Behind the thin rear panel of a 20 kg robot we need something that takes the loads of its carrying handle into the two side walls.

Datum: the panel's inner face at the centreline, handle height. The walls' inner faces are 150 mm to either side. Each wall lets two M5 screws in from outside, 7 and 23 mm ahead of the panel, at handle height. The handle's M6 screws come through the panel 66 mm to either side of the centreline and reach 10 mm past its inner face.

The handle is pulled with 400 N rearward or upward. When the robot reverses into a wall, it is pushed forward with 1100 N. The panel should feel little of that. There is free room 35 mm deep and 24 mm high. One per robot, 100 robots a year.

The blow is the worst case. It enters as 550 N at each handle screw, 84 mm from the nearest wall, and so bends the beam with 46 N m. A solid 6061 bar, 30 mm deep in the direction of the blow and 15 mm high, sees about 30 MPa at the handle's tapped holes and bends by 0.2 mm, so the panel hardly moves. The upward pull gives about 15 MPa across the thin way.

The depth also gives the end screws their room: two M5 in each end, 16 mm apart, stop the bar from turning when someone lifts the handle.

It is stock bar sawn to 300 mm, with six tapped holes and no milling. All threads are 12 mm deep, so the M6 screws don't bottom.

CAD program (FreeCAD, mm):

```python
"""Handle beam. Takes the handle's screws, and leads a pull or a blow on the handle into the side plates.

The origin is the middle of the bar, 15 ahead of the panel's inner face; y points rearward, to the panel.
"""

import FreeCAD as App
import Part
from FreeCAD import Vector

HULL_W = 320
WALL_T = 10
WALL_X = HULL_W / 2 - WALL_T
HANDLE_HOLES = 132
BEAM_SIZE = (30, 15)  # depth and height of the bar behind the handle; a blow bends it by 0.2, so that the panel takes little
BEAM_HOLES = 16
BEAM_THREAD = 12
PITCH = {3: 0.5, 4: 0.7, 5: 0.8, 6: 1}
X = Vector(1, 0, 0)
Y = Vector(0, 1, 0)
SIDES = (-1, 1)


def pair(width):
    return [i * width / 2 for i in SIDES]


def bore(part, places, diameter, depth):
    """Flat-bottomed holes down from each place, a point and the outward normal there."""
    for point, normal in places:
        part = part.cut(Part.makeCylinder(diameter / 2, depth, point, normal * -1))
    return part


def tapped(part, places, size, depth):
    """Blind threads with the core hole that runs on under them."""
    part = bore(part, places, size, depth)
    return bore(part, places, size - PITCH[size], depth + 2 * PITCH[size])


beam = Part.makeBox(2 * WALL_X, *BEAM_SIZE, Vector(-WALL_X, -BEAM_SIZE[0] / 2, -BEAM_SIZE[1] / 2))
beam = tapped(beam, [(Vector(x, BEAM_SIZE[0] / 2, 0), Y) for x in pair(HANDLE_HOLES)], 6, BEAM_THREAD)
beam = tapped(beam, [(Vector(side * WALL_X, y, 0), X * side) for side in SIDES for y in pair(BEAM_HOLES)], 5, BEAM_THREAD)

result = beam
Part.show(result)
```
